Breakers stand in two columns, with their line ends facing each other under a sheet cover. This part hangs from the cover between them.

- Datum: middle of the cover's underside; z points forward.
- The cover has 5.6 mm holes at x = 0, y = ±35 mm for screws from the front.
- Live terminals stand in three rows at y = 0 and ±35 mm, each 16 mm wide, with their faces at z = -68.5 mm. Neighbouring rows differ by 480 V. In a fault, hot gas blows from both columns toward the middle.
- Live straps stay 27 mm or more from the middle plane down to z = -90 mm, and cross it below z = -126 mm.
- Two of the three covers have open upper and lower edges, 11 mm high. Breakers fill them beyond x = ±66 mm; this part must shut the rest. It has room to y = ±50.7 mm and, beyond x = ±41 mm, down to z = -12.5 mm, where the breakers' shoulders lie.
- The cover is earthed, and its screws must not come near live metal.
- 40 °C air, 9,000 a year.

Gas from one column must not blow straight at the terminals of the other, so an insulating wall has to hang between them. The blade is 90 mm deep and ends 21.5 mm behind the terminals' faces, still 36 mm in front of where the straps cross. It is 89 mm wide at its root and 87 mm at its tip, just wider than the three rows, which span 86 mm.

PBT with 30% glass, grade V0, insulates and goes out by itself after an arc. At 9,000 a year it is injection-moulded in one piece. For release from the mould the blade tapers from 3.6 to 1.7 mm.

A fin at each end, 128 mm long and 12 mm deep, shuts the cover's open edge and stops 2 mm short of the breakers where they fill that edge, and 0.5 mm in front of their shoulders. A 3 mm flange joins fins and blade and lies against the cover.

Two bosses take tapping screws in 13 mm deep blind holes. Under each hole 2.5 mm of plastic remains, so the earthed screws stay covered.

The part in CadQuery (millimetres):

```python
"""Centre barrier. Hangs from a cover between the opposed line terminals; its end fins shut the cover's open edges"""

import cadquery as cq

SIDES = (1, -1)
ROW = 35  # pole pitch, the unit of the breaker space
DRAFT = 0.6
COVER_RISE = 11
BARRIER_HALF, BARRIER_FLANGE, BARRIER_FIN, BARRIER_DEEP, BARRIER_T = 47, 10, 64, 90, 3
BARRIER_BLADE, BARRIER_BOSS, BARRIER_PILOT = (3.6, 89), (10, 15.5), (4, 13)  # blade: thick, long; others: across, deep

end = BARRIER_HALF + BARRIER_T

flange = (
    cq.Workplane("XY")
    .rect(2 * BARRIER_FLANGE, 2 * (end - 1))
    .extrude(-BARRIER_T, taper=DRAFT)
)

fin = cq.Sketch().rect(2 * BARRIER_FIN, BARRIER_T).vertices().fillet(1)
fins = (
    cq.Workplane("XY")
    .pushPoints([(0, s * (BARRIER_HALF + end) / 2) for s in SIDES])
    .placeSketch(fin)
    .extrude(-COVER_RISE - 1, taper=DRAFT)
)

blade = (
    cq.Workplane("XY")
    .placeSketch(cq.Sketch().rect(*BARRIER_BLADE).vertices().fillet(1.2))
    .extrude(-BARRIER_DEEP, taper=DRAFT)
)

bosses = (
    cq.Workplane("XY")
    .pushPoints([(0, s * ROW) for s in SIDES])
    .circle(BARRIER_BOSS[0] / 2)
    .extrude(-BARRIER_BOSS[1], taper=DRAFT)
    .faces("<Z")
    .edges()
    .fillet(1.5)
)

# The sharp concave edges: under the flange, flange sides to fins, bosses to blade
inside_corners = (
    cq.selectors.BoxSelector(
        (1 - BARRIER_FLANGE, -end + 2, -BARRIER_T - 0.1),
        (BARRIER_FLANGE - 1, end - 2, -BARRIER_T + 0.1),
    )
    + cq.selectors.BoxSelector(
        (-BARRIER_FLANGE - 1, -end + 2, -BARRIER_T + 0.5),
        (BARRIER_FLANGE + 1, end - 2, -0.5),
    )
    + cq.selectors.BoxSelector(
        (-2, -ROW - 6, -BARRIER_BOSS[1] - 0.1),
        (2, ROW + 6, -BARRIER_T - 0.1),
    )
)

barrier = (
    flange.union(fins)
    .union(blade)
    .union(bosses)
    .edges(inside_corners)
    .fillet(BARRIER_T / 3)
)

pilots = (
    cq.Workplane("XY")
    .pushPoints([(0, s * ROW) for s in SIDES])
    .circle(BARRIER_PILOT[0] / 2)
    .extrude(-BARRIER_PILOT[1], taper=DRAFT)
    .faces("<Z")
    .edges()
    .fillet(BARRIER_T / 3)
)

result = barrier.cut(pilots)
```
